- Lower housing of a solar power bank; carries battery, board, top frame and hinge. 50,000 a year.
- Datum: x across, y = 0 under the hinge axis, z = 0 underside.
- Battery 60 x 121 x 9.6 with a 34 x 4 head mid-rear, centred x 8.3, front end y −148.6; 1 mm foam above and below, 2 mm at ends.
- Board: top z 10.5, 1.2 thick; screws (−28,−94), (−42,−59), (−42.5,−20.2).
- Left wall: USB-A at y −103, −85, z 5.75; USB-C y −68.5, z 7.65; button y −28.5, z 7.65; five lamps round y −42.5, z 8.5.
- Port flap: plugs a 51 x 9.6 well at y −86.2, z 6.5; its strap's stud sits in a 2.6 mm hole at y −55.5, z 6.5. IPX4 is with the flap shut.
- Top frame: underside z 13.8, but 8.6 at the right-hand screws; screws (−45.5,−8.5) and x 43.4 at y −154, −106, −56, −8; hold-down barb y −75.2, z 4.2.
- Seal to press at z 13 along (−48.1,−14.5), (−48.1,−116.3), (−22.9,−116.3), (−22.9,−151.3), (39.5,−151.3), (39.5,−9.3), (−40.5,−9.3), (−40.5,−14.5).
- Hinge-pin legs 5.6 x 5 at x ±27.4, down to z 2.2.
- Lid: its neck needs the rear wall cut down to z 7.5 between x ±24.9; it opens 189°, then butts on the rear wall. Its two leads cross the seal line at x −36, y −9.3, z 11.4, in silicone sealant.
- Hanging loop: lugs on z 9.8, screws (−32.7,−151.5), (−46.5,−121.5); 50 N.
- IPX4, 1 m drop, V-0.

One piece must locate everything, resist a drop and meet V-0, so I mould it in PC-ABS V-0 with a 2 mm floor and outer walls. It opens upward, and only the left wall needs a slide.

That wall is about 3.5 mm thick at the ports. A well sunk into it leaves about 1.2 mm behind the plugs, so they reach the sockets.

A 1.2 mm inner wall follows the seal line and ends in a tongue at z 13. Water that gets past the rim stays outside it and leaves through five 2 mm drains. The wall has a 2.2 mm notch at x −36 for the lid's leads, from z 10.4 up, and keeps water out only once sealant fills it. A rib between battery and board also carries the top frame. Two gusseted stops stand behind the battery's shoulders and leave its middle free for the leads.

The screw bosses are 4 mm with 1.3 mm pilots for 1.7 mm thread-forming screws. The hinge-pin sockets have crush ribs, which take up moulding tolerance and grip the legs without play. The right side is rounded and ribbed for grip.

CAD program (CadQuery, mm):

```python
"""Tub."""

import math
import cadquery as cq

LEFT, RIGHT, FRONT, REAR = -50, 47.5, -159, 5.2
NOTCH_X, NOTCH_Y, NOTCH_ANGLE = -35.5, -122.5, 30
FACET_X, FACET_ANGLE = -10, 5.5
SPLIT, RIM, DECK, TOP = 10, 16.4, 17, 21  # heights of the ribbed side's seam, tub's lip, deck and shut lid
LAND, FLANGE = 13.8, 8.6  # undersides of the deck and of its flange
SHOULDER_X, SHOULDER_R = 45, 7
WALL, LIP, PLAY = 2, 1.2, 0.1
DRAFT, SHUT_OFF, VESTIGE = 1, 4, 0.5  # degrees, degrees, and room for what is left of a gate
RIBS, RIB_Y, RIB_PITCH, RIB_W, RIB_H, RIB_STEP = 18, -149, 8, 5, 1, 2.5
BAND_X, BAND_W, BAND_DEEP = 39.5, 6.6, 1  # sunk band round the hinge's end
DRAINS, DRAIN_D = [(-41, -1), (-27.5, 0), (0, -2), (27.5, 0), (25, -154.5)], 2
SPRUE, SPRUE_D, SPRUE_DIMPLE = (0, FRONT / 2), 4.5, 10  # its stub is cut off in a dimple
BARREL_R = 5
KNUCKLE_X = 24.6
KNUCKLE_GAP = 0.3
NECK_ROOM = 7.5
PIN_HEAD = 5.6
PIN_HEAD_L = 5
LEAD_IN = 0.8
SOCKET_WALL, SOCKET_PLAY, CRUSH_RIB, CRUSH_PITCH, CRUSH = 1.8, 0.2, 1, 2.6, 0.05
SCREW_L = 6
LONG_SCREW_L = 10
PILOT = 1.3
BOSS_D = 4
RIM_SEAT = 15.4
SIDE_SEAT = SPLIT
CORNER_SCREW, LOOP_SCREWS = (-45.5, -8.5), [(-32.7, -151.5), (-46.5, -121.5)]
SIDE_SCREWS = [(43.4, -81 + y) for y in (-73, -25, 25, 73)]
LUG_W, LUG_Z = 4.4, 9.8
BAY_LEFT, BAY_RIGHT, BAY_FRONT, BAY_REAR = -22.9, 39.5, -151.3, -9.3
PORT_X, PORT_FRONT, PORT_REAR, STEP_X = -48.1, -116.3, -14.5, -40.5
SEAL = [(PORT_X, PORT_REAR), (PORT_X, PORT_FRONT), (BAY_LEFT, PORT_FRONT), (BAY_LEFT, BAY_FRONT), (BAY_RIGHT, BAY_FRONT),
        (BAY_RIGHT, BAY_REAR), (STEP_X, BAY_REAR), (STEP_X, PORT_REAR)]
INNER_WALL, TONGUE_Z, SEAL_R = 1.2, 13, 1.5
GROOVE_OUTSIDE = 3.8
GROOVE_MOUTH = 12.5
ENTRY_X, ENTRY_W, ENTRY_Z = -36, 2.2, 10.4  # notch for the lid's leads
CLIP_Y = -75.2
CLIP_Z = 4.2
CLIP_WINDOW = (2.8, 2.2)
END_FOAM = (10, 6, 2)
BATTERY = (60, 121, 9.6)
BATTERY_Y = BAY_FRONT + INNER_WALL / 2 + PLAY + END_FOAM[2]
BATTERY_END = BATTERY_Y + BATTERY[1]
STOP_Y, STOP_W, STOP_Z, GUSSET, GUSSET_W = BATTERY_END + END_FOAM[2] + PLAY, 13, 11, 6, 1.4
BOARD_X = -25
BOARD_Y = -114
BOARD_Z = 10.5
BOARD_T = 1.2
BOARD_FACE = BOARD_Z - BOARD_T  # the parts hang from this face; the leads are soldered to lands on the open one
BOARD_HOLES = [(20, 3), (55, 17), (93.8, 17.5)]
USB_A_AT = (11, 29)
USB_C_AT = 45.5
LAMP_AT = 71.5
BUTTON_AT = 85.5
LAMPS = 5
LAMP_PITCH = 3.2
USB_A, USB_A_Z = (14.9, 7.4), BOARD_FACE - 3.55  # USB Type-A receptacle, 14.5 x 7 over its flared mouth
USB_C, USB_C_Z = (9.4, 3.7), BOARD_FACE - 1.65  # USB Type-C receptacle, shell 8.94 x 3.26
WELL_Y, WELL_Z, WELL, WELL_X = -86.2, 6.5, (51, 9.6), -47.6
RECESS_X = -48.7
WALL_X = -46.4
STRAP = (8.5, 6)
STUD_Y = -55.5
STUD_D = 2.6
NICK = 6.5
BUTTON_Z = BOARD_FACE - 1.65
BUTTON_D = 6.6
BUTTON_HEAD = 7.4
LENS, LENS_Z, PIPE_D = (16.2, 4.2), BOARD_FACE - 0.8, 1.8
FAR = 200


def tan(angle):
    return math.tan(math.radians(angle))


def notched(left, right, front, rear, notch_x, notch_y):
    """The housing's plan: one corner notched, the front faceted beside it."""
    return [(left, rear), (left, notch_y), (notch_x, notch_y - (notch_x - left) * tan(NOTCH_ANGLE)),
            (notch_x, front + (FACET_X - notch_x) * tan(FACET_ANGLE)), (FACET_X, front), (right, front), (right, rear)]


BODY = notched(LEFT, RIGHT + 2, FRONT, REAR, NOTCH_X, NOTCH_Y)


def rect(x0, x1, y0, y1):
    return [(x0, y0), (x1, y0), (x1, y1), (x0, y1)]


def around(x, y, w, d):
    return rect(x - w / 2, x + w / 2, y - d / 2, y + d / 2)


def outline(points, z, grow, r, lean=0):
    """A counterclockwise outline at z, grown and rounded, then drawn in by lean."""
    plan = cq.Workplane("XY", origin=(0, 0, z))
    corners, arcs = [], []
    for before, here, after in zip(points[-1:] + points[:-1], points, points[1:] + points[:1]):
        here = cq.Vector(*here)
        u = (here - cq.Vector(*before)).normalized()
        v = (cq.Vector(*after) - here).normalized()
        turn = u.cross(v).z
        corner = here + (u - v) * ((grow - lean) / turn)
        corners.append(corner)
        if r:
            # Outer corners get sharper as the outline draws in, inner ones rounder
            radius = r - lean * math.copysign(1, turn)
            reach = radius * abs(turn) / (1 + u.dot(v))
            center = corner + (v - u) * (radius / abs(turn))
            arcs.append((corner - u * reach, center + (u - v).normalized() * radius, corner + v * reach))
    if not r:
        return plan.polyline(corners).close().val()
    plan = plan.moveTo(arcs[0][0].x, arcs[0][0].y).threePointArc(arcs[0][1], arcs[0][2])
    for start, middle, end in arcs[1:]:
        plan = plan.lineTo(start.x, start.y).threePointArc(middle, end)
    return plan.close().val()


def slab(points, z0, z1, grow=0, r=0, angle=DRAFT):
    """An outline, grown and rounded, from z0 to z1; it narrows toward z1 by the angle."""
    sections = [outline(points, z0, grow, r), outline(points, z1, grow, r, abs(z1 - z0) * tan(angle))]
    return cq.Workplane(obj=cq.Solid.makeLoft(sections, True))


def side(r, x):
    """The product's section: 2 r thick about the seam, ending in a half round at x."""
    return cq.Workplane("XZ").center(x - r - FAR / 2, SPLIT).slot2D(FAR + 2 * r, 2 * r).extrude(FAR, both=True)


def post(places, d, z0, z1, angle=DRAFT):
    """Round bosses or cores of diameter d at z0, narrowing toward z1."""
    part = (cq.Workplane("XZ")
            .polyline([(0, z0), (d / 2, z0), (d / 2 - abs(z1 - z0) * tan(angle), z1), (0, z1)]).close()
            .revolve(360, (0, 0, 0), (0, 1, 0)).val())
    return cq.Workplane("XY").pushPoints(places).eachpoint(lambda loc: part.moved(loc))


def pilots(places, z0, z1):
    """Cored holes for the screws, pointed like them."""
    z = z1 + math.copysign(0.8, z0 - z1)
    return post(places, PILOT, z0, z, 0).union(post(places, PILOT, z, z1, 25))


def inward(y, z, w, h, r, x0, x1):
    """A rounded rectangle on the left wall, from x0 to x1."""
    return cq.Workplane("YZ", origin=(x0, y, z)).rect(w, h).extrude(x1 - x0).edges("|X").fillet(r)


def disc(y, z, d, x0, x1):
    return cq.Workplane("YZ", origin=(x0, y, z)).circle(d / 2).extrude(x1 - x0)


def grip_ribs(r, z0, z1):
    """The ribs on the round side; the first has a half step before it."""
    one = slab(rect(RIGHT - r, RIGHT + 2, -RIB_W / 2, RIB_W / 2), z0, z1, angle=2).intersect(side(r - 0.3, RIGHT + RIB_H)).val()
    ribs = (cq.Workplane("XY").pushPoints([(0, RIB_Y + i * RIB_PITCH) for i in range(RIBS)])
            .eachpoint(lambda loc: one.moved(loc)))
    step = slab(rect(RIGHT - r, RIGHT + 2, RIB_Y - RIB_W / 2 - RIB_STEP, RIB_Y), z0, z1, angle=2)
    return ribs.union(step.intersect(side(r - 0.4, RIGHT + RIB_H / 2)))


def band(z):
    """The sunk band, from the seam to z; the seam of tub and deck crosses it."""
    return (slab(rect(BAND_X, RIGHT + 5, -BAND_W / 2, BAND_W / 2), SPLIT, z, r=2, angle=-2)
            .cut(side(SPLIT - BAND_DEEP, RIGHT - BAND_DEEP)))


def lugs(grow=0, left=LEFT + 0.3):
    """Plans of the loop's two lugs, from inside its bars to beyond the screws."""
    (xa, ya), (xb, yb) = LOOP_SCREWS
    h = LUG_W / 2 + grow
    return [rect(NOTCH_X - 2, xa + h, ya - h, ya + h), rect(left, xb + h, NOTCH_Y - 5.5, yb + h)]


def along_seal(w, z0, z1, angle=0):
    """A wall or groove on the seal's line, w wide at z0; it narrows toward z1 by the angle."""
    return slab(SEAL, z0, z1, w / 2, SEAL_R, angle).cut(slab(SEAL, z0, z1, -w / 2, SEAL_R, -angle))


def rib(x0, y0, x1, y1, top):
    """A rib on the tub's floor, along x or y, by its middle line."""
    return slab(around((x0 + x1) / 2, (y0 + y1) / 2, abs(x1 - x0) or INNER_WALL, abs(y1 - y0) or INNER_WALL), top, WALL - 0.5, angle=-0.6)


def gusset(x):
    """Backs a stop of the battery."""
    web = slab(rect(x - GUSSET_W / 2, x + GUSSET_W / 2, STOP_Y + 0.5, STOP_Y + GUSSET), STOP_Z, WALL - 0.5, angle=-0.6)
    return web.faces(">Z").edges(">Y").chamfer(GUSSET - 2)


def tub_steps():
    """What steps the tub's rim down: at the hinge, along the left wall, under the deck's groove and at the lugs."""
    room = GROOVE_OUTSIDE / 2 + PLAY
    return [slab(rect(LEFT - 3, RIGHT + 3, -BARREL_R, REAR + 4), SPLIT, TOP, angle=-SHUT_OFF),
            slab(rect(-KNUCKLE_X - KNUCKLE_GAP, KNUCKLE_X + KNUCKLE_GAP, -2, REAR + 3), NECK_ROOM, SPLIT + 1, angle=-SHUT_OFF),
            slab(rect(LEFT - 3, LOOP_SCREWS[1][0] + LUG_W / 2 + PLAY, NOTCH_Y - 6, 0), LAND, TOP, angle=-SHUT_OFF),
            slab(rect(LEFT - 3, WALL_X + 1, PORT_FRONT - room, PORT_REAR + room), GROOVE_MOUTH, TOP, angle=-SHUT_OFF),
            *[slab(plan, LUG_Z, TOP, angle=-2.5) for plan in lugs(PLAY, LEFT - 2)]]


def tub_openings():
    """Port well, sockets' mouths, the clip's window and the seats of flap, button and light guide."""
    out, end = LEFT - 1, WALL_X + 0.5
    return [inward(WELL_Y, WELL_Z, *WELL, 2, out, WELL_X),
            inward(WELL_Y + (STRAP[0] - NICK) / 2, WELL_Z, WELL[0] + STRAP[0] + NICK, STRAP[1], 2, out, RECESS_X),
            disc(STUD_Y, WELL_Z, STUD_D, out, end),
            *[inward(BOARD_Y + at, USB_A_Z, *USB_A, 0.3, out, end) for at in USB_A_AT],
            inward(BOARD_Y + USB_C_AT, USB_C_Z, *USB_C, 1.5, out, end),
            inward(CLIP_Y, CLIP_Z + PLAY - CLIP_WINDOW[1] / 2, *CLIP_WINDOW, 0.2, out, end),
            disc(BOARD_Y + BUTTON_AT, BUTTON_Z, BUTTON_D, out, end),
            disc(BOARD_Y + BUTTON_AT, BUTTON_Z, BUTTON_HEAD + 0.4, out, RECESS_X),
            inward(BOARD_Y + LAMP_AT, LENS_Z, LENS[0] + 2 * VESTIGE, LENS[1] + 2 * PLAY, 1.6, out, RECESS_X),
            *[disc(BOARD_Y + at, LENS_Z, PIPE_D + 2 * PLAY, out, end) for at in lamp_places()]]


def lamp_places():
    return [LAMP_AT + (i - (LAMPS - 1) / 2) * LAMP_PITCH for i in range(LAMPS)]


def on_board(along, across):
    return BOARD_X - across, BOARD_Y + along


def lead_entry():
    return slab(around(ENTRY_X, BAY_REAR, ENTRY_W, 2 * INNER_WALL), ENTRY_Z, TOP, angle=-SHUT_OFF)


def pin_socket(s):
    """The room for a hinge pin's leg, less the crush ribs that grip it before and behind."""
    x = s * (KNUCKLE_X + KNUCKLE_GAP + PIN_HEAD_L / 2)
    leg = around(x, 0, PIN_HEAD_L, PIN_HEAD)
    socket = slab(leg, WALL, SPLIT, SOCKET_PLAY, angle=-0.6)
    for along in (-CRUSH_PITCH / 2, CRUSH_PITCH / 2):
        crest = PIN_HEAD / 2 - (PIN_HEAD_L / 2 + along) * tan(0.6) - CRUSH
        crush_rib = (cq.Workplane("YZ", origin=(x + s * along, 0, 0))
                     .polyline([(crest, WALL), (crest + 1, WALL), (crest + 1, SPLIT), (crest + LEAD_IN, SPLIT),
                                (crest, SPLIT - 1.5 * LEAD_IN)]).close()
                     .extrude(CRUSH_RIB / 2, both=True))
        socket = socket.cut(crush_rib).cut(crush_rib.mirror("XZ"))
    return socket.union(slab(leg, SPLIT - LEAD_IN, SPLIT, SOCKET_PLAY, angle=-35))


board_screws = [on_board(*hole) for hole in BOARD_HOLES]
lower = side(SPLIT, RIGHT).intersect(cq.Workplane("XY").box(2 * FAR, 2 * FAR, SPLIT, centered=(True, True, False)))
tub = slab(BODY, RIM, 0).intersect(lower.union(side(SHOULDER_R, SHOULDER_X)))
tub = tub.union(grip_ribs(SPLIT, SPLIT, -1)).cut(band(-1))
tub = tub.cut(slab(BODY, DECK, 0, -WALL).intersect(side(SPLIT - WALL, RIGHT - WALL)))
# Rebates for the deck and its flange
tub = tub.cut(slab(BODY, DECK, LAND, -LIP))
tub = tub.cut(slab(rect(40, RIGHT - LIP + PLAY, FRONT + LIP, -BARREL_R), DECK, FLANGE, angle=0.6))
# The left wall is thicker at the ports
tub = tub.union(slab(rect(LEFT + 1, WALL_X, LOOP_SCREWS[1][1], PORT_REAR), GROOVE_MOUTH, WALL - 0.5, angle=-0.6))
# Sockets for the legs of the hinge pins, tied to the rear wall and the inner wall
for s in (-1, 1):
    x0, x1 = KNUCKLE_X + KNUCKLE_GAP - SOCKET_WALL, KNUCKLE_X + KNUCKLE_GAP + PIN_HEAD_L + SOCKET_WALL
    tub = tub.union(slab(rect(*sorted((s * x0, s * x1)), -PIN_HEAD / 2 - SOCKET_WALL, REAR - 1), SPLIT, WALL - 0.5, angle=-0.6))
    tub = tub.union(rib(s * (x1 - 1), BAY_REAR, s * (x1 - 1), -PIN_HEAD / 2 - 1, SPLIT))
    tub = tub.cut(pin_socket(s))
for step in tub_steps():
    tub = tub.cut(step)
tub = tub.union(along_seal(INNER_WALL, TONGUE_Z, WALL - 0.5, -0.6).cut(lead_entry()))
# A wall between battery and board, which also carries the deck, and stops behind the battery's shoulders
tub = tub.union(rib(BAY_LEFT, PORT_FRONT - 2 * SEAL_R, BAY_LEFT, STOP_Y + INNER_WALL, LAND)
                .cut(along_seal(GROOVE_OUTSIDE + 0.6, GROOVE_MOUTH - 0.3, TOP, -SHUT_OFF)))
for x, s in ((BAY_LEFT, 1), (BAY_RIGHT, -1)):
    tub = tub.union(rib(x, STOP_Y + INNER_WALL / 2, x + s * STOP_W, STOP_Y + INNER_WALL / 2, STOP_Z))
    for d in (STOP_W / 2, STOP_W - 2):
        tub = tub.union(gusset(x + s * d))
# Screw bosses
tub = tub.union(slab(rect(LEFT + 1, CORNER_SCREW[0], CORNER_SCREW[1] - 1.6, CORNER_SCREW[1] + 1.6), LAND, WALL - 0.5, angle=-0.6))
for places, top, tip in (([CORNER_SCREW], LAND, RIM_SEAT - SCREW_L), (LOOP_SCREWS, LUG_Z, RIM_SEAT - LONG_SCREW_L),
                         (SIDE_SCREWS, FLANGE, SIDE_SEAT - SCREW_L), (board_screws, BOARD_FACE, BOARD_Z - SCREW_L)):
    tub = tub.union(post(places, BOSS_D, top, 0, -0.6).intersect(side(SPLIT - 1, RIGHT - 1)))
    tub = tub.cut(pilots(places, top, tip - 0.55))
for opening in [post(DRAINS, DRAIN_D, 0, WALL, 0), post([SPRUE], SPRUE_DIMPLE, 0, VESTIGE, 60), *tub_openings()]:
    tub = tub.cut(opening)
tub = tub.union(post([SPRUE], SPRUE_D, VESTIGE, 0, 2))

result = tub
```
